A sealed lithium iron phosphate cell needs a deep, open-topped box for its wound core and electrolyte. Heights count from the underside of the floor.

- Outside: 173.3 x 71.5 mm, fixed by the module bay less an insulating film. The floor stands flat on a tray.
- Lid: a plate of 173.1 x 71.3 mm with R3.1 corners rests on the rim at 197.9 mm. A spigot under it will be cut to suit the mouth. The joint must be gas-tight.
- Core: 170.7 x 68.9 mm, slid in from the top with at least 0.4 mm free on each side.
- A flat sheet of 168 x 66 mm must lie flat on the inside floor.
- End plates press the broad faces with 2.9 kN; the core backs the walls.
- Gas may reach 1 MPa once, in a failure. Bulging is allowed, a leak is not.
- The electrolyte is LiPF6 in carbonates. The box is not connected to the negative terminal.
- 1,000,000 a year.

The box has to be tight and thin-walled, so I draw it in one piece from aluminium 3003-H14. The only seam is then the one at the lid. Aluminium suits the electrolyte as long as the box stays off the negative terminal.

The wall is 0.8 mm, which leaves 171.7 x 69.9 mm inside and 0.5 mm free on each side of the core. A 1 mm wall would leave 0.3 mm, less than asked. The wall needn't carry the clamp, since the core backs it.

Drawing to 197.9 mm, 2.8 times the narrow width, takes several draws with an anneal between them, and then the rim is trimmed. There is no ironing, so the floor is also 0.8 mm. It will bulge under gas, which the brief allows.

Corners are R3.2 outside, 0.1 mm more than the lid's, so the lid sits evenly inside the edge. The floor's edge is R2.4 outside and R1.6 inside. That leaves 168.5 x 66.7 mm flat for the sheet.

The part in CadQuery (millimetres):

```python
"""Can."""

import cadquery as cq

WIDTH, THICK, HEIGHT = 173.7, 71.7, 204.8
POLE_TOP = 5.4
FILM = 0.1
CAN_W, CAN_T, CAN_R, FLOOR_R = WIDTH - 4 * FILM, THICK - 2 * FILM, 3.2, 2.4
WALL = 0.8  # drawn without ironing, so the floor is as thick as the walls
LID = 2
SPIGOT = 0.6
CAN_Z = POLE_TOP - HEIGHT + FILM
CAN_H = SPIGOT - LID - CAN_Z


def tub(w, t, h, r, edge_r, z=0):
    """A box that stands on z, with corners of radius r and a rounded lower edge."""
    return (
        cq.Workplane("XY", origin=(0, 0, z))
        .rect(w, t)
        .extrude(h - z)
        .edges("|Z")
        .fillet(r)
        .faces("<Z")
        .edges()
        .fillet(edge_r)
    )


def can_form(wall=0, height=CAN_H):
    """The can as a solid, less a wall all round."""
    return tub(CAN_W - 2 * wall, CAN_T - 2 * wall, height, CAN_R - wall, FLOOR_R - wall, wall)


result = can_form().cut(can_form(WALL))
```
